A pallet truck's fork frame hangs on a rocking tube, and one shaft through the tube joins the two. The tube turns through 52° on two bushes, 25 mm in bore and 30 mm long, centred 187 mm either side of the middle. The frame holds the shaft in 25 mm bores from 205 to 242 mm on each side. Each bush passes up to 29 kN to the shaft. Outside the frame, packing washers nominally 2.5 mm thick take up the scatter of the welded width, with 0.5 mm of play. Fixed posts stand 252 mm from the middle on both sides. For service it must come out sideways once the frame is off the truck. 150 are needed a year.

Bending decides the material. Taken from the middle of the bush to the middle of the inner 25 mm of its seat, 29 kN acts over 30.5 mm: 885 Nm, or 577 MPa in a 25 mm bar. Mild steel would yield. Quenched and tempered 42CrMo4 yields at about 750 MPa, and the real stress should be lower, since the 37 mm seats also hold the shaft against tilting.

The shaft is bright bar, ground to 24.96 mm so that it slides through all four seats. It has no shoulder and can leave by either side.

A circlip groove near each end keeps it in place. The grooves are 490 mm apart, which is the 484 mm frame with its washers and play. The grooves lie outside the loaded length, where they weaken nothing. The ends stand at 248.3 mm and clear the posts by 3.7 mm.

CAD program (CadQuery, mm):

```python
"""Rocker shaft."""

import cadquery as cq

CIRCLIP = {10: (9.6, 1, 1.8), 16: (15.2, 1, 2.2), 17: (16.2, 1, 2.3), 20: (19, 1.2, 2.6), 25: (23.9, 1.2, 3)}  # DIN 471: groove, thickness, width
RUN = 0.04
FORK_Y = 187
FORK_W = 110
FORK_HALF = FORK_Y + FORK_W / 2
ROCKER_SHAFT = 25
ROCKER_SHIM = (25, 35, 2.5)
SHIM_PLAY = 0.5

ROCKER_GRIP = 2 * (FORK_HALF + ROCKER_SHIM[2] + SHIM_PLAY)
END_LAND = 2
GROOVE_D = CIRCLIP[ROCKER_SHAFT][0]
GROOVE_W = CIRCLIP[ROCKER_SHAFT][1] + 0.1
LENGTH = ROCKER_GRIP + 2 * (GROOVE_W + END_LAND)

# Circlip groove at the upper end
groove = (
    cq.Workplane("XY", origin=(0, 0, ROCKER_GRIP / 2))
    .circle(ROCKER_SHAFT)
    .circle(GROOVE_D / 2)
    .extrude(GROOVE_W)
)

result = (
    cq.Workplane("XY")
    .cylinder(LENGTH, (ROCKER_SHAFT - RUN) / 2)
    .faces("|Z")
    .edges()
    .chamfer(0.5)
    .cut(groove)
    .cut(groove.mirror("XY"))
)
```
